This post links the shank of a walking exoskeleton to its sprung ankle and sets the shank's length. 50 a year.

Datum: the ankle axis.
- Above: it slides in a 22.1 bore whose lower end stands 68 to 193 above the axis, at least 50 engaged. A 22.06 clamp grips the next 14. An M4 stop screw on the outer side, 7 below the bore's end, must limit the travel to 125.
- At the axis: a bush 14 outside and 12 long, on a 12 pin, in a fork 24 thick with a 12.2 gap. The gap is 46 wide and 33.5 deep below the axis.
- The fork's two stop faces are tangent to a 13 radius, sloping 25 and 15 degrees, and reach 20 out.
- Two spring caps, 8 apart, 23 below the axis, press with 230 N each and want a central push.
- A 1.8 lead runs down the inner side.
- Moments: 113 N m fore and aft on the stop (169 in a stumble), with 87 sideways.

Round above and flat below, the post is turned from 7075-T6 bar and then milled.

The shaft is 22 mm and reaches 245 mm above the ankle, which leaves 52 mm in the bore at the longest setting. The two moments of a step together give about 145 MPa in it, grooves included; a stumble gives about 190. The alloy yields near 480 MPa.

A 25 mm radius widens the shaft to a 37 mm head, milled to 24 mm thick like the fork. The head's underside, 13 mm above the axis, is the stop: it lands on the fork's slopes. Below it a 12 mm tongue takes the bush.

The tongue ends in a tail 8 mm wide between the spring caps. Its flanks curve in with a 10 mm radius below the springs' axis, so the push stays near each cap's middle as the foot tilts.

The outer groove, 4.2 x 3 mm, guides the stop screw, and its ends limit the travel. The inner one, 2.5 x 2.5 mm, takes the lead.

The part in build123d (millimetres):

```python
"""Shank post. The origin is on the ankle's axis; X runs fore and aft, Y down the leg and Z inboard."""

import math
from build123d import *

SHANK_RANGE = (360, 485)
TUBE_Y = (70, 292)
COLLAR_H = 28
POST_D, POST_TOP, POST_TONGUE, POST_TAIL = 22, 245, 12, (8, 14, 29)  # the tail: width, from, to
POST_CROWN = (10, 30)  # below the springs' axis the tail's flanks curve in, so that they push on the middle of each cap: radius, angle
POST_HEAD, POST_NECK, POST_BLEND = 37, -23, 25  # the head's shoulder is the ankle's stop
STOP_GROOVE, LEAD_GROOVE = (4.2, 3), (2.5, 2.5)  # in the post's outer and inner side, where the fore-and-aft moment gives no stress
ANKLE_BUSH = (12, 14, 12)
ANKLE_EAR = 13
FORK_THICK = 24
SPRING_Y = 23
PY = (0, 1, 0)
PZ = (0, 0, 1)
SIDES = (-1, 1)


def turn_at(before, corner, after):
    """The ways into and out of a corner, and its angle, positive to the left."""
    a, b = (Vector(corner[:2]) - Vector(before[:2])).normalized(), (Vector(after[:2]) - Vector(corner[:2])).normalized()
    return a, b, math.atan2(a.cross(b).Z, a.dot(b))


def sketch(points, plane=Plane.XY):
    """The face inside the corners; a third number rounds its corner."""
    runs = []
    for k, corner in enumerate(points):
        at, r = Vector(corner[:2]), corner[2] if len(corner) > 2 else 0
        a, b, angle = turn_at(points[k - 1], corner, points[(k + 1) % len(points)])
        reach = r * math.tan(abs(angle) / 2)
        crown = at + (b - a).normalized() * (r / math.cos(angle / 2) - r) if reach else at
        runs.append((at - a * reach, crown, at + b * reach))
    edges = []
    for (_, _, last), (start, crown, end) in zip(runs[-1:] + runs, runs):
        if (start - last).length > 1e-6:
            edges.append(Edge.make_line(last, start))
        if (end - start).length > 1e-6:
            edges.append(Edge.make_three_point_arc(start, crown, end))
    return plane * Face(Wire(edges))


def prism(points, start, end, plane=Plane.XY, mode=Mode.ADD):
    """Sketches the corners on the plane and extrudes them from start to end along its normal."""
    return extrude(sketch(points, plane.offset(start)), end - start, dir=plane.z_dir, mode=mode)


def box(x0, x1, y0, y1, r=0):
    return [(x0, y0, r), (x1, y0, r), (x1, y1, r), (x0, y1, r)]


def slot(x0, x1, y, width):
    """The corners of a slot between two centres on a line along X."""
    return box(x0 - width / 2, x1 + width / 2, y - width / 2, y + width / 2, width / 2)


class Turned(BasePartObject):
    """A round feature about the Z of each place, from its (radius, z) corners."""

    def __init__(self, profile, mode=Mode.ADD):
        section = Face(Wire.make_polygon([(r, 0, z) for r, z in profile]))
        super().__init__(Solid.revolve(section, 360, Axis.Z), mode=mode)


def boss(d, start, end, mode=Mode.ADD):
    Turned([(0, start), (d / 2, start), (d / 2, end), (0, end)], mode)


ALONG_LEG = Plane(origin=(0, 0, 0), x_dir=PY, z_dir=PZ)
POST_SHANK = POST_NECK - math.sqrt(POST_BLEND ** 2 - (POST_BLEND - (POST_HEAD - POST_D) / 2) ** 2)  # where the blend to the head begins

r, head, shoulder = POST_D / 2, POST_HEAD / 2, -ANKLE_EAR - 0.02
tail, root, tip = POST_TAIL[0] / 2, *POST_TAIL[1:]
crown, slope = POST_CROWN[0], math.radians(POST_CROWN[1])
corner = SPRING_Y + crown * math.tan(slope / 2)
stop = TUBE_Y[1] + COLLAR_H / 4
with BuildPart() as post:
    with BuildSketch():
        with BuildLine():
            Polyline((head, POST_NECK), (head, tip), (0, tip), (0, -POST_TOP), (r - 0.5, -POST_TOP), (r, 0.5 - POST_TOP), (r, POST_SHANK))
            RadiusArc((r, POST_SHANK), (head, POST_NECK), POST_BLEND)
        make_face()
    revolve(axis=Axis.Y)
    for s in SIDES:
        prism(box(-head, head, POST_SHANK, tip), s * FORK_THICK / 2, s * head, mode=Mode.SUBTRACT)
        prism(box(-head, head, shoulder, tip), s * POST_TONGUE / 2, s * head, mode=Mode.SUBTRACT)
        prism([(s * (head + 1), shoulder), (s * ANKLE_EAR, shoulder, 2.5), (s * ANKLE_EAR, root + tail - ANKLE_EAR - 1, 6), (s * tail, root - 1, 2.5),
               (s * tail, corner, crown), (s * (tail - (tip - corner) * math.tan(slope)), tip), (s * (head + 1), tip)], -head, head, mode=Mode.SUBTRACT)
    boss(ANKLE_BUSH[1], -r, r, Mode.SUBTRACT)
    prism(slot(stop - SHANK_RANGE[1], stop - SHANK_RANGE[0], 0, STOP_GROOVE[0]), -r, STOP_GROOVE[1] - r, ALONG_LEG, Mode.SUBTRACT)
    prism(slot(-POST_TOP - 5, POST_SHANK - 4, 0, LEAD_GROOVE[0]), r - LEAD_GROOVE[1], r, ALONG_LEG, Mode.SUBTRACT)

result = post.part
```
